Four of these a year, two for each vehicle. The part ties a lifting post to the two cross beams beneath it.

Take the post's axis and the beams' top face as datum. The beams are 80 mm wide and 40 mm deep, and their centres lie 140 mm before and behind the axis. Each has two 17.5 mm holes for M16 screws from below, 45 mm either side of the axis. The post comes up from underneath. Its foot is 70.08 mm across, with a 78 mm head, 12 mm thick, that stops at the beams' top face.

A sling pulls 49 kN on the post, 560 mm above the beams, at up to 15° off plumb in any direction. The space above the beams is 142 mm across, 372 mm lengthwise and 54 mm high. The part is under seawater to 6000 m and can't be inspected between dives.

The worst pull leans toward one beam. It puts 12.7 kN sideways at 560 mm, a moment of 7.1 kN m. Over the 280 mm between beams, with half the vertical pull, one beam then holds 49 kN.

A plain block, 130 x 360 x 50 mm, takes this. Its weakest section is across the bore, where only 60 mm of width is left: 49 kN x 140 mm / 25 000 mm³ = 274 MPa. Aluminium 6061-T6 would be at its yield there. Titanium grade 5 yields at about 830 MPa and needs no coating in the sea.

The bore is 70 mm, so the post is held by a 0.08 mm shrink fit. Its head bears on the underside and takes the upward pull, so the lift doesn't depend on the fit.

Four M16 threads run right through the block. With the pull in its worst direction, the most loaded screw sees about 53 kN. The block is sawn from flat bar, bored and tapped.

The model, in build123d:

```python
"""Post shoe."""

from build123d import *

YOKE_Y = (-140, 140)
POST_FOOT_D = 70
SHOE_W, SHOE_L, SHOE_T, SHOE_BOLT_X = 130, 360, 50, (-45, 45)
BASE = (Align.CENTER, Align.CENTER, Align.MIN)
TOP = (Align.CENTER, Align.CENTER, Align.MAX)


def drill(places, d, depth, above=0):
    """Holes that go down the -z of each place, and clear what lies above it."""
    if places:
        with Locations(*[place * Pos(0, 0, above) for place in places]):
            Cylinder(d / 2, depth + above, align=TOP, mode=Mode.SUBTRACT)


with BuildPart() as shoe:
    Box(SHOE_W, SHOE_L, SHOE_T, align=BASE)
    Hole(POST_FOOT_D / 2)
    drill([Pos(x, y, SHOE_T) for x in SHOE_BOLT_X for y in YOKE_Y], 16, SHOE_T)

result = shoe.part
```
